- Stiffens the open side edge of a robot's sheet hood and carries a removable side panel of about 22 kg.
- Datum: x forward, z up from the floor, mm. The hood's outside runs through (-1040, 540), (-1040, 680), (-560, 1040), (690, 1040), (1090, 770), (1090, 540). It is 3 mm sheet with 4 mm inner bends.
- A fender lies below, its top at z 548.
- The panel has three 18 mm studs at x -480, 65 and 610, z 998, with 26 mm heads 4.5 mm behind the panel. It must lift off by hand.
- One M6 screw holds the panel at (-1005, 570). Two M10 screws pass through to posts behind, at (-950, 645) and (980, 645).
- Batteries at x 430 to 708, up to z 745, come out sideways.
- Shaking, spray, 60 a year.

This is an arch: it needs a large opening for service, yet must keep the roof's edge straight and hold a panel. I cut it from 4 mm S235 on the laser. That fits the 4.5 mm behind the panel and welds to the hood.

The outline follows the inside of the hood and stops 2 mm over the fender. The doorway leaves legs 132 and 157 mm wide and a 72 mm band along the top.

Each stud rests in a round seat of 10 mm radius. Above it the notch opens by 30° to each side, so the 26 mm head comes free after 7 mm of lift, and the flare guides it back in. The roof stops the stud at 26 mm, so there is ample lift between. The notches cut the top band down to 24 mm, which the welded roof backs up.

The corner hole is tapped M6. The two 14 mm holes let the M10 screws through to their posts with play.

The model, in FreeCAD:

```python
"""Hood jamb. The arch that stiffens the roof's edge and carries a side panel, whose studs are free from 7 to 26 mm of lift.

Drawn flat: x forward, y up from the floor; z = 0 is the middle of its thickness."""

import math
import FreeCAD as App
import Part
from FreeCAD import Vector

X_REAR = -1040
X_FRONT = 1090
SILL, REAR_TOP, FRONT_TOP, DECK = 540, 680, 770, 1040
DECK_REAR, DECK_FRONT = -560, 690
HOOD_T, HOOD_BEND = 3, 4
HOOD_OUTLINE = [(X_REAR, SILL), (X_REAR, REAR_TOP), (DECK_REAR, DECK), (DECK_FRONT, DECK), (X_FRONT, FRONT_TOP), (X_FRONT, SILL)]
HOOD_SCREWS, CORNER_SCREW = [(-950, 645), (980, 645)], (-1005, 570)
JAMB_T, DOORWAY = 4, [(-905, SILL), (-905, 720), (-575, 965), (712, 965), (930, 818), (930, SILL)]  # behind each side panel
HANGER_X = (-480, 65, 610)
HANGER_Z = 998
HANGER_D = 18
NOTCH_FLARE = 30
FENDER_T = 8
FENDER_TOP = SILL + FENDER_T


def polar(r, angle):
    return r * math.cos(math.radians(angle)), r * math.sin(math.radians(angle))


def inset(corners, depth):
    """The open polyline that runs depth to the right of corners."""
    points = [Vector(x, y, 0) for x, y in corners]
    normals = [(b - a).normalize().cross(Vector(0, 0, 1)) for a, b in zip(points, points[1:])]
    moved = [p + (m + n) * (depth / (1 + m.dot(n))) for p, m, n in zip(points, normals[:1] + normals, normals + normals[-1:])]
    return [(p.x, p.y) for p in moved]


def plate(edges):
    """The closed profile, as thick as the jamb."""
    face = Part.Face(Part.Wire(edges))
    face.translate(Vector(0, 0, -JAMB_T / 2))
    return face.extrude(Vector(0, 0, JAMB_T))


def rounded(corners, radius):
    """The edges of a closed profile, rounded at all corners but the first and the last."""
    points = [Vector(x, y, 0) for x, y in corners]
    edges = []
    start = points[0]
    for a, p, b in zip(points, points[1:], points[2:]):
        u, v = (a - p).normalize(), (b - p).normalize()
        half = u.getAngle(v) / 2
        setback = radius / math.tan(half)
        middle = p + (u + v).normalize() * (radius / math.sin(half) - radius)
        edges.append(Part.LineSegment(start, p + u * setback).toShape())
        edges.append(Part.Arc(p + u * setback, middle, p + v * setback).toShape())
        start = p + v * setback
    edges.append(Part.LineSegment(start, points[-1]).toShape())
    edges.append(Part.LineSegment(points[-1], points[0]).toShape())
    return edges


def hole(x, y, diameter):
    return Part.makeCylinder(diameter / 2, JAMB_T, Vector(x, y, -JAMB_T / 2))


seat = HANGER_D / 2 + 1
foot, rise = Vector(*polar(seat, -NOTCH_FLARE)), Vector(*polar(60, 90 - NOTCH_FLARE))
outline = [(x, max(z, FENDER_TOP + 2)) for x, z in inset(HOOD_OUTLINE, HOOD_T)]

jamb = plate(rounded(outline, HOOD_BEND + 0.5))
doorway = plate(rounded(DOORWAY, 8))  # open below, as the sill is lower than the jamb's feet

right_top = foot + rise
left_top, left_foot = Vector(-right_top.x, right_top.y, 0), Vector(-foot.x, foot.y, 0)
notch = plate([
    Part.LineSegment(foot, right_top).toShape(),
    Part.LineSegment(right_top, left_top).toShape(),
    Part.LineSegment(left_top, left_foot).toShape(),
    Part.Arc(left_foot, Vector(0, -seat, 0), foot).toShape(),
])

cuts = [doorway]
cuts += [notch.translated(Vector(x, HANGER_Z + 1, 0)) for x in HANGER_X]
cuts.append(hole(*CORNER_SCREW, 6))
cuts += [hole(x, y, 14) for x, y in HOOD_SCREWS]

result = jamb.cut(cuts)
Part.show(result)
```
